This is the first bone of a test hand's index, middle and ring fingers, joining the palm to the middle bone inside a stretchy knit finger about 22 mm across. Take the palm knuckle's pin as datum. There the palm offers a tongue 11.6 mm wide and 13 mm round, bored 3.5 mm and cut back 55° on the bending side; travel is 90°. A parallel pin 27 mm further out carries the middle bone's fork, with a 12.2 mm slot and a 45° cut-back; travel is 100°. Both pins are coiled spring pins, 3 × 18 mm. Each knuckle has a torsion spring of 0.9 mm wire and 9.9 mm bore, 7.4 mm long. Its 11 mm legs lie 5.4 mm below the pin, 1.2 mm to one side of the middle for the outer bone and 5.3 mm to the other for the inner. The finger's line can load a pin with 35 N, indoors. Fifteen are needed a year.

Two joints and a finger's outline in one small piece suit PA12 powder printing: the slots and leg holes need neither support nor tooling.

The palm end is a fork with a 12.2 mm slot, 0.3 mm clear of the tongue on each side. Its holes are printed at 2.95 mm and drilled to 3 mm, so the spring pin grips there and turns in the tongue. Each cheek grips 2.5 mm of pin; 35 N over 2 × 2.5 × 3 mm² is 2.3 MPa.

The outer end is a tongue: a 3.8 mm web and an 8.6 mm hub, which the spring's 9.9 mm coil clears as it winds tighter. A 1.8 mm hole takes one spring's leg, and an open side slot the other's.

Below each pin the end is square, so the bones butt when straight. Above, the fork end is cut back 45° and the tongue end 65°. With the neighbours' cuts that gives 100° and 110°, or 10° over the travel for folded knit.

The model, in CadQuery:

```python
"""Finger base phalanx."""

import math
import cadquery as cq

KNIT = 1  # thickness of the glove
SKIN = [(-75, -10, 10, -10, 10), (-42, -12, 12, -12, 10), (-24, -12, 12, -12, 10), (-6, -12, 12, -12, 11), (10, -12, 12, -12, 12), (22, -11, 12, -11, 13), (40, -5, 10, -9, 11)]
DOME = 15
FULLNESS = 2.1
FINGER_KNUCKLES = {"base": 90, "middle": 100, "end": 70}  # degrees of flexion
BONE = 27  # from knuckle to knuckle
KNUCKLE_R, KNUCKLE_GAP, TONGUE_W, TONGUE_WEB, HUB_D, SIDE_PLAY, LEAD_IN = 6.5, 0.5, 11.6, 3.8, 8.6, 0.3, 0.4
FORK_LEAN = {"base": 45, "middle": 45, "end": 25}  # the share of the flexion for which the outer bone is cut back
CREASE = 10  # degrees of room beyond full flexion, for the folded knit
PIN_D, PIN_L, PIN_BORE = 3, 18, 3.5  # ISO 8751 light coiled spring pin: sprung into the drilled fork, free in the printed tongue
PIN_PILOT = 2.95  # the fork is drawn as printed, before its 3 mm drill
SPRING_R, LEG_WAY = 5.4, 1.8
SPRING_WIRE = 0.9
SPRING_LEG = 11
SPRING_Y = -1.2
SPRING_W = 6.5  # wound open, so that it fills its hub


def section(x, y0, y1, z0, z1, mid):
    """The outline across X at x: y0 to y1 wide at height mid, z0 to z1 high."""
    y, half, edges = (y0 + y1) / 2, (y1 - y0) / 2, []
    for high in (z1 - mid, z0 - mid):
        turns = [k * math.pi / 400 for k in range(401)]
        rise = [abs(math.sin(t)) ** (2 / FULLNESS) if 0 < k < 400 else 0 for k, t in enumerate(turns)]
        fine = [cq.Vector(x, y + half * math.copysign(abs(math.cos(t)) ** (2 / FULLNESS), math.cos(t)), mid + high * r) for t, r in zip(turns, rise)]
        run = [0]
        for a, b in zip(fine, fine[1:]):
            run.append(run[-1] + (b - a).Length)
        points = [fine[0]]
        for k in range(1, 12):
            s = run[-1] * k / 12
            i = sum(r <= s for r in run) - 1
            points.append(fine[i] + (fine[i + 1] - fine[i]) * ((s - run[i]) / (run[i + 1] - run[i])))
        points.append(fine[-1])
        ways = [cq.Vector(0, 0, way * high).normalized() * (run[-1] / 12) for way in (1, -1)]
        edges.append(cq.Edge.makeSpline(points, tangents=ways, parameters=list(range(13)), scale=False))
    return cq.Wire.assembleEdges(edges)


def rounded(row, depth):
    """Rows that close an end over depth, as a dome."""
    x, y0, y1, z0, z1, mid = row
    y, out = (y0 + y1) / 2, []
    for f in (0.12, 0.2, 0.3, 0.4, 0.5, 0.6, 0.7, 0.8, 0.87, 0.93, 0.98):
        out.append((x + depth * (1 - math.sqrt(1 - f * f)), y + (y0 - y) * f, y + (y1 - y) * f, mid + (z0 - mid) * f, mid + (z1 - mid) * f, mid))
    return out


def even(rows, count=32):
    """Rows at even steps, on curves that pass through the given ones without overshooting them."""
    steps = [math.hypot(b[0] - a[0], max(abs(v - u) for u, v in zip(a[1:5], b[1:5]))) for a, b in zip(rows, rows[1:])]
    rates = [[(v - u) / h for u, v in zip(a, b)] for a, b, h in zip(rows, rows[1:], steps)]
    slopes = [rates[0], *([2 * p * q / (p + q) if p * q > 0 else 0 for p, q in zip(a, b)] for a, b in zip(rates, rates[1:])), rates[-1]]
    out = []
    for i in range(count):
        s, k = i * sum(steps) / (count - 1), 0
        while k < len(steps) - 1 and s > steps[k]:
            s, k = s - steps[k], k + 1
        t, h = s / steps[k], steps[k]
        out.append([(1 + 2 * t) * (1 - t) ** 2 * a + t * (1 - t) ** 2 * h * p + t * t * (3 - 2 * t) * b + t * t * (t - 1) * h * q for a, b, p, q in zip(rows[k], rows[k + 1], slopes[k], slopes[k + 1])])
    return out


def skin(wall=0):
    """The smooth solid through the rows of the skin, a wall further in (further out, if negative)."""
    rows = []
    for k, r in enumerate(SKIN):
        a, b = SKIN[max(k - 1, 0)], SKIN[min(k + 1, len(SKIN) - 1)]
        sides = [r[i] + wall * math.hypot(1, (b[i] - a[i]) / (b[0] - a[0])) * (1 if i % 2 else -1) for i in range(1, 5)]
        rows.append((r[0], *sides, (r[3] + r[4]) / 2))
    first = (rows[0][0] + wall, *rows[0][1:])
    last = (rows[-1][0] - wall, *rows[-1][1:])
    rows = rounded(first, DOME - wall) + rows[1:-1] + [last]
    return cq.Workplane(obj=cq.Solid.makeLoft([section(*r) for r in even(rows)]))


def between(shape, x0, x1):
    """What lies of the shape from x0 to x1."""
    return shape.intersect(cq.Workplane().box(x1 - x0, 400, 400, centered=(False, True, True)).translate((x0, 0, 0)))


def pin_hole(reach=17):
    """Pilot hole along Y for a spring pin, with a lead-in at each end."""
    pilot, mouth, end = PIN_PILOT / 2, PIN_D / 2 + LEAD_IN, PIN_L / 2
    return (
        cq.Workplane("XY")
        .polyline([(0, -reach), (mouth, -reach), (mouth, -end), (pilot, -end + LEAD_IN),
                   (pilot, end - LEAD_IN), (mouth, end), (mouth, reach), (0, reach)])
        .close()
        .revolve(360, (0, 0, 0), (0, 1, 0))
    )


def across(radius, width):
    """A cylinder along Y, centred on the knuckle."""
    return cq.Workplane("XZ").circle(radius).extrude(width / 2, both=True)


def fork_relief(far=16, wide=17):
    """What is cut from a finger's end to leave a fork. Below the pin the two butt, and so stop the finger when it is straight."""
    lean = far * math.tan(math.radians(FORK_LEAN["base"]))
    # hole for the spring's outer leg
    leg_hole = (
        cq.Workplane(cq.Plane((0, SPRING_Y, -SPRING_R + (LEG_WAY - SPRING_WIRE) / 2), (0, 1, 0), (-1, 0, 0)))
        .circle(LEG_WAY / 2)
        .extrude(SPRING_LEG + 1)
    )
    return (
        cq.Workplane("XZ")
        .polyline([(0, 0), (0, -far), (far, -far), (far, far), (-lean, far)])
        .close()
        .extrude(wide, both=True)
        .cut(across(KNUCKLE_R, 2 * wide))
        .union(across(KNUCKLE_R + KNUCKLE_GAP, TONGUE_W + 2 * SIDE_PLAY))
        .union(pin_hole())
        .union(leg_hole)
    )


def tongue_relief(far=16, wide=17):
    """What is cut from a finger's end to leave a tongue."""
    lean = far * math.tan(math.radians(FINGER_KNUCKLES["middle"] - FORK_LEAN["middle"] + CREASE))
    side = cq.Workplane("XZ", origin=(0, -TONGUE_W / 2, 0))
    web = side.circle(KNUCKLE_R).extrude(-TONGUE_WEB)
    # root of the tongue
    root = (
        cq.Workplane("XZ", origin=(0, -TONGUE_W / 2, 0))
        .polyline([(0, 0), (0, -KNUCKLE_R), (2 * KNUCKLE_R, -2 * KNUCKLE_R), (lean, far)])
        .close()
        .extrude(-TONGUE_WEB)
    )
    return (
        cq.Workplane("XZ")
        .polyline([(0, 0), (0, -far), (-far, -far), (-far, far), (lean, far)])
        .close()
        .extrude(wide, both=True)
        .union(across(KNUCKLE_R + KNUCKLE_GAP, 2 * wide))
        .cut(web)
        .cut(across(HUB_D / 2, TONGUE_W))
        .cut(root)
        .union(across(PIN_BORE / 2, 2 * wide))
    )


def leg_slot():
    """Side slot for the spring's inner leg, which bears on its floor."""
    return (
        cq.Workplane()
        .box(SPRING_LEG + 1, 9, LEG_WAY, centered=False)
        .translate((0, SPRING_Y + SPRING_W - SPRING_WIRE, -SPRING_R - SPRING_WIRE / 2))
    )


outer = -BONE - KNUCKLE_R - 1

result = (
    between(skin(KNIT), outer, KNUCKLE_R + 1)
    .cut(fork_relief())
    .cut(tongue_relief().translate((-BONE, 0, 0)))
    .cut(leg_slot().translate((-BONE, 0, 0)))
)
```
